A drone's motor and landing leg are screwed to the end of a square aluminium tube with a 16 mm bore and 1 mm walls, too thin to thread; this part sits inside and takes the screws. Measured back from the tube's open end, the motor's four M3 screws come through the roof at 11 and 73 mm, 5 mm either side of the middle, and reach 6 mm below it. Leg screws, M3, enter from both sides at 26 mm, 4.5 above and 2 below the tube's axis; on arms without a leg, M3 screws from one side at 36 and 79 mm, 2 below the axis, hold the part itself. Three 3 mm wires must pass along the tube's floor. The motor lifts with 30 N, and a hard landing loads the leg screws with about 460 N along the tube. One design has to serve both kinds of arm, 240 a year.

I mill one block, 83 mm long, from 6061-T6, with every thread in it, so that either kind of arm can use it. It is 15.7 wide and 15.8 high for the 16 mm bore. It slides in from the open end and has no shoulder to stop it: pushed in just flush with that end, it has its threads under their holes without measuring.

The wires decide the underside. A channel 13.2 wide and 3.3 high leaves two narrow rails to stand on, and three 3 mm wires lie side by side between them.

Metal stays only where a screw needs it. The inner 14 mm and an 18 mm length round the leg screws keep their full depth above the channel. The outer motor screws reach 6 mm down, so they get a pad 6.5 thick. Elsewhere a 1.5 mm web under the roof joins the pieces. The side holes run right through, so leg screws can enter from either side. Chamfered corners help the block into the tube.

The part in CadQuery (millimetres):

```python
"""Nut block. Takes the motor plate's screws from above and the leg's or its own from the side; z = 0 is its top.
x is measured outward from the drone's centre: the tube's open end is at x = 442."""

import cadquery as cq

motor_circle_r = 400
m3 = 3
arm_side, arm_wall = 18, 1
arm_bore = arm_side - 2 * arm_wall
arm_end = 442
plate_screws = [(x, y) for x in (-31, 31) for y in (-5, 5)]  # from the motor's axis
block_screws = [(363, -2), (406, -2)]  # radius, height over the arm's axis
leg_screws = [(416, 4.5), (416, -2)]
block_w, block_h, block_web = arm_bore - 0.3, arm_bore - 0.2, 1.5
block_from, block_to = 359, arm_end
block_channel_w, block_channel_h = 13.2, 3.3
block_gaps = [(373, 402, block_web), (420, 427, block_web), (420, block_to, 6.5), (435, block_to, block_web)]  # from, to, metal left

block = (
    cq.Workplane("XY", origin=((block_from + block_to) / 2, 0, -block_h))
    .box(block_to - block_from, block_w, block_h, centered=(True, True, False))
    .edges("|Z")
    .chamfer(1)
)

for start, end, left in block_gaps:
    gap = cq.Workplane("XY", origin=((start + end) / 2, 0, -left - block_h)).box(
        end - start, arm_side, block_h, centered=(True, True, False)
    )
    block = block.cut(gap)

channel = cq.Workplane("XY", origin=(motor_circle_r, 0, -block_h)).box(
    2 * (block_to - block_from), block_channel_w, block_channel_h, centered=(True, True, False)
)
block = block.cut(channel)

plate_holes = (
    cq.Workplane("XY", origin=(motor_circle_r, 0, 0))
    .pushPoints(plate_screws)
    .circle(m3 / 2)
    .extrude(2 * block_h, both=True)
)
side_holes = (
    cq.Workplane("XZ", origin=(0, 0, -arm_bore / 2))
    .pushPoints(block_screws + leg_screws)
    .circle(m3 / 2)
    .extrude(arm_side, both=True)
)
block = block.cut(plate_holes).cut(side_holes)

result = block
```
